Two equal links, one above the other, carry the cutting deck of a robotic mower and keep it level. Datum: the pin on the chassis; x along the link, z up when it is level.

- Pins: 7.95 mm, at x = 0 and x = -85.
- Chassis bracket at x = 0: inner faces at y = ±37.8.
- Deck lugs at x = -85: outer faces at y = ±27.3 at the lower link, ±27.0 at the upper. The pin's head and clip need 79.4 mm over the link here.
- A lifting lever, y = ±27.2, turns on the upper link's chassis pin. It bears on the link from below at z = 0, between x = -27 and -9.5.
- A spring, 11.5 mm across, pushes up with 37 N at x = -18, z = 3.
- Swing: 36° down.
- Worst load: the deck strikes a root, 520 N along one link.
- Wet clippings. 40,000 a year.

The disc hangs level only if both links have the same length and little play. One moulding therefore serves in both places, the lower one upside down, and all four eyes are reamed in line to 8.03 mm. Glass-filled PA6 is stiff enough to hold that.

Two rails, 4.4 mm wide and 12 mm high, join the eyes. Each takes 260 N over about 50 mm², or 5 MPa. The eyes are 15 mm across. At the chassis they end at y = ±37.5 inside the bracket; at the deck they reach ±39.7 and so fill the pin's length.

A web from x = -26 to -10 ties the rails together. Its flat face at z = 0 rests on the lever, and a round pocket 3 mm deep holds the spring. Two more pockets keep the web from becoming a thick lump.

The spring's pocket narrows from 12.0 mm at its mouth to 11.9 mm at its floor, so that the mould's core draws out cleanly. With its draft the other way about, it would have an undercut of 0.05 mm all round. At the floor the spring still has 0.2 mm of room all round.

The model, in OpenSCAD:

```openscad
// Deck link.

$fn = 96;

WALL = 3;
PIN_D = 8;
RELIEF_COIL_OUTER = 11.5;
LINK = 85;
LINK_Y = [27.5, 37.5];
LINK_RAIL = 6;
LINK_EYE = PIN_D + 0.03;  // reamed, as are the bracket and the deck to PIN_D: the disc hangs level within half a degree
BRACKET_Y = 39.7;
LINK_WEB = [-26, -10];
RELIEF_X = (LINK_WEB[0] + LINK_WEB[1]) / 2;
eps = 0.01;

// A block from z0 up to z1, narrowing by the draft.
module block(x0, x1, y0, y1, z0, z1, draft = 0) {
    size = [x1 - x0, y1 - y0];
    inset = (z1 - z0) * tan(draft);
    translate([(x0 + x1) / 2, (y0 + y1) / 2, z0])
        linear_extrude(z1 - z0, scale = [1 - 2 * inset / size[0], 1 - 2 * inset / size[1]])
            square(size, center = true);
}

// A round pin of diameter d along y.
module rod(x, y0, y1, d) {
    translate([x, y0, 0])
        rotate([-90, 0, 0])
            cylinder(h = y1 - y0, d = d);
}

module rail() {
    hull()
        for (way = [0, 1])
            mirror([0, 0, way])
                block(-LINK, 0, 30.3, 34.7, 0, LINK_RAIL, 1.5);
}

// Built about its chassis pin; the lower link lies upside down.
module link_moulding() {
    difference() {
        union() {
            for (side = [0, 1])
                mirror([0, side, 0]) {
                    rail();
                    rod(0, LINK_Y[0], LINK_Y[1], 15);
                    rod(-LINK, LINK_Y[0], BRACKET_Y, 15);
                }
            block(LINK_WEB[0], LINK_WEB[1], -32, 32, 0, LINK_RAIL, 1.5);
        }
        for (side = [0, 1])
            mirror([0, side, 0])
                block(LINK_WEB[0] + 2.5, LINK_WEB[1] - 2.5, 8.5, 28, -eps, WALL, 1.5);

        // seat of the relief coil
        translate([RELIEF_X, 0, -eps])
            cylinder(
                h = WALL + eps,
                r1 = (RELIEF_COIL_OUTER + 0.5) / 2 + eps * tan(1),
                r2 = (RELIEF_COIL_OUTER + 0.5) / 2 - WALL * tan(1)
            );
    }
}

difference() {
    link_moulding();
    for (x = [0, -LINK])
        rod(x, -50, 50, LINK_EYE);
}
```
